The network module is a small box on the rear of a pump control unit. We need its floor, which carries the circuit board and joins the box to the unit. Seen from the rear, x runs right from the case's left side, y forward from the rear panel's face, z up from the shelf (mm).

- Board: underside at z 112; M3 screws at x/y 100/-14, 137/-5 and 155/-12.
- Box: inner sides at x 94 and 161. Its bottom lip has its upper face at z 94, flat from y -32 to -22, with countersunk M3 holes at 101/-26.5 and 114/-26.5. Its top runs in under the unit's cover, which holds it with an M3 screw at 143/6.
- Rear panel: top edge z 92.5, M3 thread at x 100.5, z 88. A socket flange starts at x 108.
- Inside the unit, another board begins at y 2.5.

Cables are plugged in by hand. The outside is wiped with alcohol and must not shed particles. 1,500 a year.

Three things meet here: a board held above, a lip below and a panel in front. One flat plate with a single folded tab joins them. It is punched from 1 mm stainless 304, bent and tumbled, so it needs no coating that could chip.

- **Plate:** 66 mm wide, which leaves 0.5 mm to each side of the box. Its rear edge stops 0.5 mm short of the lip's bend.
- **Tab:** 12 mm wide, folded down over the outside of the rear panel and 1.5 mm clear of the socket flange. Its screw is countersunk. The tab does not hold the box alone: a plug pushed in far to its right would twist it, and the cover's screw at x 143 prevents that.
- **Lip screws:** they enter drawn collars with 2.1 mm of thread, about four M3 pitches. Flat sheet would give two.
- **Board:** three 4.2 mm holes take pressed-in standoffs. The hole at y -5 reaches y -2.9, but the main edge lies at y -3.5. From x 129 the plate therefore runs on to y 2, still 0.5 mm clear of the inner board.

The part in CadQuery (millimetres):

```python
"""Network tray."""

import cadquery as cq

T = 1                                       # sheet; every bend's inside radius is one thickness
BEND = 2 * T
RELIEF_DEPTH = 3.5
COLLAR_H = 1.1
CLINCH_D = 4.2
SINK_D = 6
SINK_HOLE = 4.7
SEAM = 0.5
TRAY_SCREW = (100.5, 88)
NET_X = (93, 162)
NET_OUT = 34
NET_BOTTOM = 93
TRAY_Z, TRAY_TAB_W, TRAY_TAB_END = NET_BOTTOM + T, 12, 83.5
LIP_SCREWS = [(101, -26.5), (114, -26.5)]
LIP_THREAD = 3
NET_SCREWS = [(100, -14), (137, -5), (155, -12)]

left, right = NET_X[0] + T + SEAM, NET_X[1] - T - SEAM
front = BEND + SEAM - NET_OUT
step = NET_SCREWS[1][0] - 8
top = TRAY_Z + T

tray = (
    cq.Workplane("XY", origin=(0, 0, TRAY_Z))
    .polyline([
        (left, front),
        (right, front),
        (right, BEND),
        (step, BEND),
        (step, -RELIEF_DEPTH),
        (left, -RELIEF_DEPTH),
    ])
    .close()
    .extrude(T)
)

# the tab lies on the rear panel, not in a recess of it
tab = (
    cq.Workplane("YZ", origin=(TRAY_SCREW[0] - TRAY_TAB_W / 2, 0, 0))
    .moveTo(-RELIEF_DEPTH, TRAY_Z)
    .lineTo(-BEND, TRAY_Z)
    .tangentArcPoint((-T, top - BEND), relative=False)
    .lineTo(-T, TRAY_TAB_END)
    .lineTo(0, TRAY_TAB_END)
    .lineTo(0, top - BEND)
    .tangentArcPoint((-BEND, top), relative=False)
    .lineTo(-RELIEF_DEPTH, top)
    .close()
    .extrude(TRAY_TAB_W)
)

# Drawn and tapped collars.
collars = (
    cq.Workplane("XY", origin=(0, 0, top))
    .pushPoints(LIP_SCREWS)
    .circle((LIP_THREAD + T) / 2)
    .extrude(COLLAR_H)
)

result = (
    tray.union(tab)
    .union(collars)
    .copyWorkplane(cq.Workplane("XZ", origin=(TRAY_SCREW[0], -T, TRAY_SCREW[1])))
    .cskHole(SINK_HOLE, SINK_D, 90)
    .copyWorkplane(cq.Workplane("XY", origin=(0, 0, top + COLLAR_H)))
    .pushPoints(LIP_SCREWS)
    .hole(LIP_THREAD)
    .copyWorkplane(cq.Workplane("XY", origin=(0, 0, top)))
    .pushPoints(NET_SCREWS)
    .hole(CLINCH_D)
)
```
